An emergency stop button sits in the top of a delivery robot. At its full height it would stick out and be caught by things passing over, so it has to be sunk into the plastic cap.
- Cap: ABS, 3 mm thick, with a round opening of 85 mm.
- The metal roof lies 75 mm below the cap's top face.
- Button: 22.3 mm panel hole; a 40 mm head that stands 39.5 mm above its seat; contacts that reach 46.5 mm below the seat and are 38 mm long across the robot.
- People strike it with the palm; take 300 N. The thin cap should not bear that blow alone.
- It must still be easy to find and hit, and the recess must wipe clean.
- 200 a year.

The contacts limit the depth: 75 − 46.5 leaves 28.5 mm. I put the seat 27 mm down, which keeps 1.5 mm above the roof and lets the head stand 12.5 mm out, where a palm finds it.

The well is a round cup with 3 mm walls, 78 mm wide inside, so 19 mm is free round the head for fingers and a cloth. The inside corner at the floor is rounded by 3 mm. A 96 mm flange, 1.5 mm thick, covers the cap's opening.

Two legs of 16 x 10 mm reach down beside the contacts and end 0.5 mm above the roof. Under a blow the cap gives by that much, and then the legs pass the force to the metal: 300 N on two legs is about 1 MPa.

Cup, flange and legs in one piece would need a costly mould for 200 a year, so it is printed in PA12, which is tough enough for blows. As printed, though, PA12 is rough and slightly porous and holds dirt, so the recess would not wipe clean. The well is therefore vapour-smoothed before it is fitted: the vapour melts the surface, which sets smooth and closed.

CAD program (build123d, mm):

```python
"""Cap well, printed in PA12 and vapour-smoothed so that it wipes clean."""

from build123d import *

SIDES = (-1, 1)  # the two legs, along y, which runs across the robot
SEAM = 0.5
PANEL_HOLE = 22.3
ROOF_T = 5
WELL_D, WELL_T, WELL_DEEP, WELL_FLANGE, WELL_LEG, WELL_LEG_Y = 84, 3, 27, (96, 1.5), (16, 10), 31
DOME_H = 80


def rounded(points):
    """A sketch through (x, y) or (x, y, corner radius)."""
    with BuildSketch() as sketch:
        outline = [p[:2] for p in points]
        clockwise = sum(a[0] * b[1] - a[1] * b[0] for a, b in zip(outline, outline[1:] + outline[:1])) < 0
        Polygon(*outline[:: -1 if clockwise else 1], align=None)
        for p in points:
            if len(p) > 2 and p[2]:
                fillet(sketch.vertices().sort_by_distance((p[0], p[1], 0))[0], p[2])
    return sketch.sketch


def turned(profile):
    """A half section through (radius, z), ready to revolve about z."""
    return Plane.XZ * rounded(profile)


reach = DOME_H - ROOF_T - SEAM

r, flange, floor, hole = WELL_D / 2, WELL_FLANGE[0] / 2, -WELL_DEEP - WELL_T, PANEL_HOLE / 2
profile = [(hole, floor), (r, floor, 2 * WELL_T), (r, 0), (flange, 0), (flange, WELL_FLANGE[1], 1), (r - WELL_T, WELL_FLANGE[1], WELL_T), (r - WELL_T, -WELL_DEEP, WELL_T), (hole, -WELL_DEEP)]
with BuildPart() as well:
    revolve(turned(profile), Axis.Z)
    with BuildSketch(Plane.XY.offset(-reach)):
        with Locations(*[(0, s * WELL_LEG_Y) for s in SIDES]):
            RectangleRounded(*WELL_LEG, 3)
    extrude(amount=reach - WELL_DEEP - WELL_T / 2)

result = well.part
```
